Joins the top of a drone's left fin to its tailplane; 60 a year. Datum in mm: x aft from the nose, y right, z up from the ground.
- Fin: upright at y −425, skins end at z 706, x 1768–1980.
- Tailplane: level at z 746, ends at y −385, x 1783–1983.
- Both: skins 0.9 thick, flanks 15 apart at the hinge, opening forward by 2° a side.
- Spars, 12 diameter, end here: the fin's at x 1795, the tailplane's at x 1812.
- Hinge wires, 2 diameter: the rudder's passes x 1928 at z 706, leaning 3.8° aft, and ends at z 729; the elevator's lies at x 1931 and ends at y −406. Both must be drawn outward with pliers.
- The rudder's space ends at z 704.
- A servo lead passes from fin to tailplane.
- Full elevator brings 38 N and about 5 N·m.

The bend changes its section all the way round, from the fin's 212 mm chord to the tailplane's 200. It is also hollow, which rules out milling and makes a mould dear. PA12 powder printing builds it whole.

A bend of 40 mm radius fits the two given ends. The wall is 1.2 mm up to 11 mm ahead of the hinge lines; from there aft the bend is solid. Taking 150 mm of chord and walls 18 mm apart, 5 N·m gives about 1.5 MPa, so the wall is set by handling more than by flight.

Stubs reach 16 mm into both sets of skins for the bond, with bores of 12.2 for the spars. They are open in the middle, and the servo lead goes through there.

Each hinge wire runs in a 2.3 mm hole and ends in a 6 mm pocket, with its last 8 mm standing free for the pliers. A small boss holds the rudder's wire close above the rudder.

The part in CadQuery (millimetres):

```python
"""Left corner."""

import math
import cadquery as cq

BOND = 0.1
SLIP = 0.2  # play of tabs and of tubes in bonded seats
FLAT_FROM, FLAT_SLOPE = 0.2, 2  # the flat underside begins here and closes at this angle
SKIN = 0.9
MILL_R = 3.5
TAIL_Y = 425
FIN_X, FIN_Z, CROWN_Z, CORNER_R = 1660, 432, 746, 40
FIN_CHORD, FIN_TOP = 302, (108, 320)  # leading and trailing edge at the top, from the root's nose
STAB_X, STAB_CHORD = 1783, 200
TAIL_EDGE, TAIL_STUB, CORNER_WALL = 0.8, 16, 1.2
FIN_SPAR, STAB_SPAR = (135, 0, 12, 0.8), (29, 0, 12, 0.8)
STAB_CENTRE_T = 12
HINGE_R = 7.5
SURFACE_CHORD = 52
WEB_AT = 11
AILERON_L = 375
RUDDER_L = 265
END_GAP = 2
WIRE_HOLE = 2.3
WIRE_POCKET = (6, 8)
LONG_WIRE = (-194.5, 210.5)
RUDDER_WIRE = (-141, 159)


def tan(degrees):
    return math.tan(math.radians(degrees))


def polar(r, degrees):
    return r * math.cos(math.radians(degrees)), r * math.sin(math.radians(degrees))


ALONG_Y = cq.Location((0, 0, 0), (1, 0, 0), -90)


def peg(d, start, end, place):
    """A cylinder along the z of the place."""
    return cq.Workplane(cq.Plane(place)).workplane(offset=start).circle(d / 2).extrude(end - start)


def rounded(corners, r):
    return cq.Sketch().polygon(corners + corners[:1]).vertices().fillet(r).reset()


def root_of(rising, low, high):
    for _ in range(24):
        middle = (low + high) / 2
        low, high = (middle, high) if rising(middle) < 0 else (low, middle)
    return low


class Panel:
    """A flying surface: x aft, y along the span, z across its thickness; its edges at y = 0 and y = length."""

    def __init__(self, length, nose0, tail0, nose1, tail1):
        self.length = length
        self.nose0, self.tail0 = nose0, tail0
        self.nose1, self.tail1 = nose1, tail1

    def edges(self, s):
        t = s / self.length
        return self.nose0 + (self.nose1 - self.nose0) * t, self.tail0 + (self.tail1 - self.tail0) * t

    @property
    def sweep(self):
        return math.degrees(math.atan2(self.tail0 - self.tail1, self.length))

    def hinge(self, s, ahead=0):
        """x of the hinge line, or of a line so far ahead of it."""
        return self.edges(s)[1] - (SURFACE_CHORD + ahead) / math.cos(math.radians(self.sweep))

    def flat(self, s, x):
        """How far the flat flank lies from the chord plane."""
        return HINGE_R + (self.hinge(s) - x) * tan(FLAT_SLOPE)

    def curves(self, s, side, depth=0, cut=None):
        """Control points of the upper (1) or lower (-1) surface, depth under the skin, from the nose aft; a flat flank may be cut short."""
        nose, tail = self.edges(s)
        chord = tail - nose
        on_flat = lambda x: (x, side * (self.flat(s, x) - depth))
        lead, start = on_flat(nose + 0.3 * FLAT_FROM * chord + 0.3 * depth), on_flat(nose + FLAT_FROM * chord)
        end = on_flat(cut or self.hinge(s))
        wedge = [] if cut else [[end, (tail - depth, side * max(TAIL_EDGE - depth, 0.1))]]
        return [[(nose + depth, 0), (nose + depth, 0.75 * lead[1]), lead, start], [start, end], *wedge]

    def height(self, s, x, side, depth=0):
        def along(points, t):
            return points[0] if len(points) == 1 else along([(a[0] + (b[0] - a[0]) * t, a[1] + (b[1] - a[1]) * t) for a, b in zip(points, points[1:])], t)
        curve = next(c for c in self.curves(s, side, depth) if c[-1][0] >= x)
        return along(curve, root_of(lambda t: along(curve, t)[0] - x, 0, 1))[1]

    def section(self, s, depth=0, cut=None):
        return joined(self.curves(s, 1, depth, cut), self.curves(s, -1, depth, cut))

    def lightening(self, s, xs, web):
        """A window in a rib, from one x to another."""
        corners = [(x, self.height(s, x, side, SKIN + BOND) - side * web) for x, side in ((xs[0], -1), (xs[1], -1), (xs[1], 1), (xs[0], 1))]
        return rounded(corners, min(MILL_R, 0.45 * (corners[3][1] - corners[0][1]), 0.45 * (corners[2][1] - corners[1][1])))

    def linkage(self, s):
        """The place on the hinge line at s: y along it, x aft along the lower flank."""
        slope = math.degrees(math.atan(tan(FLAT_SLOPE) / math.cos(math.radians(self.sweep))))
        on_line = cq.Location((self.hinge(s), s, HINGE_R - self.flat(s, self.hinge(s))), (0, 0, 1), self.sweep)
        return on_line * cq.Location((0, 0, 0), (0, 1, 0), -slope)


def joined(first, second):
    """A closed outline from two chains of curves that both run aft from the same nose."""
    edges = []
    for curve in first + [[first[-1][-1], second[-1][-1]]] + second[::-1]:
        points = [cq.Vector(*p) for p in curve]
        edges.append(cq.Edge.makeLine(*points) if len(points) == 2 else cq.Edge.makeBezier(points))
    return cq.Wire.assembleEdges(edges)


def station(s):
    return cq.Location(cq.Plane((0, s, 0), (1, 0, 0), (0, -1, 0)))


FIN_L = CROWN_Z - CORNER_R - FIN_Z
STAB_HALF = TAIL_Y - CORNER_R
FIN = Panel(FIN_L, 0, FIN_CHORD, *FIN_TOP)
STAB = Panel(STAB_HALF, 0, STAB_CHORD, 0, STAB_CHORD)
FIN_AT = cq.Location((FIN_X, TAIL_Y, FIN_Z), (1, 0, 0), 90)
STAB_AT = cq.Location((STAB_X, 0, CROWN_Z))
RUDDER = FIN.linkage(FIN_L / 2 + 1)
ELEVATOR = STAB.linkage((STAB_HALF + STAB_CENTRE_T / 2) / 2)


def pockets(panel, s, windows, start, end, web, place):
    """Hollows of a fitting along the span, from start to end."""
    outlines = [panel.lightening(s, xs, web) for xs in windows]
    return cq.Workplane(cq.Plane(place * station(start))).placeSketch(*outlines).extrude(start - end)


def wire_way(linkage, wire):
    """Where a hinge wire leaves through a fitting."""
    way = peg(WIRE_HOLE, 0, AILERON_L, linkage * ALONG_Y)
    return way.union(peg(WIRE_POCKET[0], wire[1] - WIRE_POCKET[1], AILERON_L, linkage * ALONG_Y))


def along_span(spar):
    return cq.Location((spar[0], 0, spar[1])) * ALONG_Y


FIN_WINDOWS = [(146, 244)]
STAB_WINDOWS = [(40, 126)]


def tail_stub(panel, start, end):
    """What reaches in between the skins, ahead of the cove."""
    return cq.Solid.makeLoft([panel.section(s, SKIN + BOND, panel.hinge(s, WEB_AT)).moved(station(s)) for s in (start, end)], True)


def make_right_corner():
    """The elbow from the fin's top into the tailplane."""
    def bend(angle, depth=0):
        share = angle / 90
        nose, tail = (FIN_X + fin + (STAB_X + stab - FIN_X - fin) * share for fin, stab in zip(FIN_TOP, (0, STAB_CHORD)))
        panel, (out, up) = Panel(1, nose, tail, nose, tail), polar(1, angle)
        plane = cq.Plane((0, STAB_HALF + CORNER_R * out, CROWN_Z - CORNER_R + CORNER_R * up), (1, 0, 0), (0, up, -out))
        return panel.section(0, depth, panel.hinge(0, WEB_AT) if depth else None).moved(cq.Location(plane))

    rudder_top = RUDDER_L / 2 + END_GAP
    return (
        cq.Workplane(obj=cq.Solid.makeLoft([bend(angle) for angle in range(0, 91, 15)]))
        .cut(cq.Workplane(obj=cq.Solid.makeLoft([bend(angle, CORNER_WALL) for angle in range(3, 88, 14)])))
        .union(cq.Workplane(obj=tail_stub(FIN, FIN_L - TAIL_STUB, FIN_L).moved(FIN_AT)))
        .union(cq.Workplane(obj=tail_stub(STAB, STAB_HALF - TAIL_STUB, STAB_HALF).moved(STAB_AT)))
        .union(peg(8, rudder_top, rudder_top + 4, FIN_AT * RUDDER * ALONG_Y))
        .cut(pockets(FIN, FIN_L, FIN_WINDOWS, FIN_L - TAIL_STUB - 1, FIN_L + 4, 1.5, FIN_AT))
        .cut(pockets(STAB, 0, STAB_WINDOWS, STAB_HALF - TAIL_STUB - 1, STAB_HALF + 4, 1.5, STAB_AT))
        .cut(peg(FIN_SPAR[2] + SLIP, FIN_L - TAIL_STUB, FIN_L + BOND, FIN_AT * along_span(FIN_SPAR)))
        .cut(peg(STAB_SPAR[2] + SLIP, STAB_HALF - TAIL_STUB, STAB_HALF + BOND, STAB_AT * along_span(STAB_SPAR)))
        .cut(wire_way(FIN_AT * RUDDER, RUDDER_WIRE))
        .cut(wire_way(STAB_AT * ELEVATOR, LONG_WIRE))
    )


piece = make_right_corner()

result = piece.mirror("XZ")
```
